- Holds a small camera in its cradle on a drone's stabilised mount. 600 a year.
- Camera: 41 mm high and 21 deep, 74 g. Its back lies against the cradle's back plate.
- Datum: the camera's centre, x up, y aft. The back plate's front face is at y = 10.5.
- Two M2 x 6 screws come from behind through the 2.5 mm back plate, at x = ±23.5.
- A foam pad, 36 x 6 and 2 mm thick, goes between band and camera front. It should be squeezed by 30%.
- The band passes beside the lens, so it may be at most 8 mm wide there.
- Load: about 2 N in a hard landing, and steady vibration.
- Added mass upsets the mount's balance.

If the screws pressed the band straight onto the camera, the grip would depend on how hard somebody turns them. So the band's two feet seat on the back plate, and the foam alone sets the pressure: the gap at the front is 1.4 mm, and a 2 mm pad in it is squeezed by 30%.

The band is a U, 6 mm wide like the pad and 1.5 mm thick, which is plenty for 2 N and adds little mass. It clears the camera by 0.2 mm above and below, enough to slip it on.

Each foot thickens to 5.3 mm to take an M2 thread. The thread is 5.5 mm deep, and the screw uses 3.5 of it.

It is milled as a flat outline from aluminium 6061-T6. A bent strip would be too thin for these threads and would need loose nuts. The threads are drilled afterwards in a jig.

CAD program (OpenSCAD, mm):

```openscad
// Camera band. A U round the camera's front, x up and y aft. It seats on the cradle, and presses the camera back through a foam pad.

$fn = 96;
eps = 0.01;

CAMERA = [59, 21, 41];
CAMERA_BAND_W = 6;
CAMERA_BAND_T = 1.5;
BAND_SCREW_Z = 23.5;
BAND_PLAY = 0.2;
CAMERA_PAD_GAP = 1.4;
BAND_THREAD = 5.5;

// An outline's right half, and its mirror image.
function mirrored(points) = concat(
    points,
    [for (i = [len(points) - 1 : -1 : 0]) [-points[i][0], points[i][1]]]
);

half = CAMERA[2] / 2 + BAND_PLAY;
front = -CAMERA[1] / 2 - CAMERA_PAD_GAP;
end = CAMERA[1] / 2;
wall = CAMERA_BAND_T;

difference() {
    linear_extrude(CAMERA_BAND_W, center = true)
        polygon(mirrored([
            [half + wall, front - wall],
            [half + wall, end - 10],
            [BAND_SCREW_Z + 2.5, end - 7.5],
            [BAND_SCREW_Z + 2.5, end],
            [half, end],
            [half, front + 1.5],
            [half - 1.5, front]
        ]));
    for (side = [1, -1])
        translate([side * BAND_SCREW_Z, end - BAND_THREAD, 0])
            rotate([-90, 0, 0])
                cylinder(r = 1, h = BAND_THREAD + eps);
}
```
